Three gearmotors in a small competition robot each turn a spur gear, and this part holds the gear on the motor's shaft; three are needed a year. Measured from the gearbox face, an encoder 21 mm in diameter fills the first 11 mm, the 6 mm shaft ends at 24 mm and has a flat 2.5 mm from its axis from 11 mm onward, and the gear's near face must stand at 21 mm. The gear is 6 mm thick, with an 8 mm bore and four 3.7 mm holes on a 16 mm circle for 6-32 screws; it runs indoors at 150 rpm both ways, passes 2.2 N m when the motor stalls, and must come off with hand tools.

There are 10 mm between encoder and gear. I make the body 8 mm long, which leaves 2 mm to the encoder. A 7.9 mm pilot, 2.5 mm long, centres the gear and ends at 23.5 mm, still on the shaft.

The piece is round, so it is turned from 6061-T6 bar, 24 mm in diameter, and the 6 mm bore is reamed in line with the pilot. Four 6-32 holes are tapped right through on the 16 mm circle. Two screws are enough: at stall each carries 2.2 / (2 x 0.008) = 138 N.

An M4 set screw at half length bears on the shaft's flat, so one key frees the hub from the shaft. Its hole runs midway between two of the tapped holes and leaves 1.9 mm of metal on either side. Chamfers of 0.3 mm at the bore's mouths help it onto the shaft.

The part in CadQuery (millimetres):

```python
"""Motor hub."""

import math
import cadquery as cq

RING = 8  # radius of the circle of small holes
THREAD = 3.5
SET_THREAD = (4, 0.7)  # diameter, pitch
HUB_D, HUB_L, PILOT_D, PILOT_L = 24, 8, 7.9, 2.5
HUB_HOLES = [(RING * math.cos(math.radians(a)), RING * math.sin(math.radians(a))) for a in (45, 135, 225, 315)]
LEAD_IN, BORE_LEAD_IN = 0.4, 0.3
SHAFT_D = 6


def set_screw_hole(height, reach):
    """The tapped hole from the axis outward along +X."""
    return cq.Workplane("YZ", origin=(0, 0, height)).circle(SET_THREAD[0] / 2).extrude(reach)


def through_bore(d, low, high):
    """Along Z, with a lead-in at each mouth."""
    r, mouth = d / 2, d / 2 + BORE_LEAD_IN
    return (
        cq.Workplane("XZ")
        .polyline([(0, low), (mouth, low), (r, low + BORE_LEAD_IN), (r, high - BORE_LEAD_IN), (mouth, high), (0, high)])
        .close()
        .revolve(360, (0, 0, 0), (0, 1, 0))
    )


def hub(bore, hole):
    """z = 0 is the gear's near face, 21 mm from the gearbox face; the body runs toward +Z, back to the gearbox, and the 7.9 mm pilot toward -Z, into the gear."""
    pilot = cq.Workplane("XY").circle(PILOT_D / 2).extrude(-PILOT_L).faces("<Z").edges().chamfer(LEAD_IN)
    return (
        cq.Workplane("XY")
        .circle(HUB_D / 2)
        .extrude(HUB_L)
        .edges("%CIRCLE")
        .chamfer(LEAD_IN)
        .union(pilot)
        .cut(through_bore(bore, -PILOT_L, HUB_L))
        .cut(cq.Workplane("XY").pushPoints(HUB_HOLES).circle(hole / 2).extrude(HUB_L))
        .cut(set_screw_hole(HUB_L / 2, HUB_D))
    )


result = hub(SHAFT_D, THREAD)
```
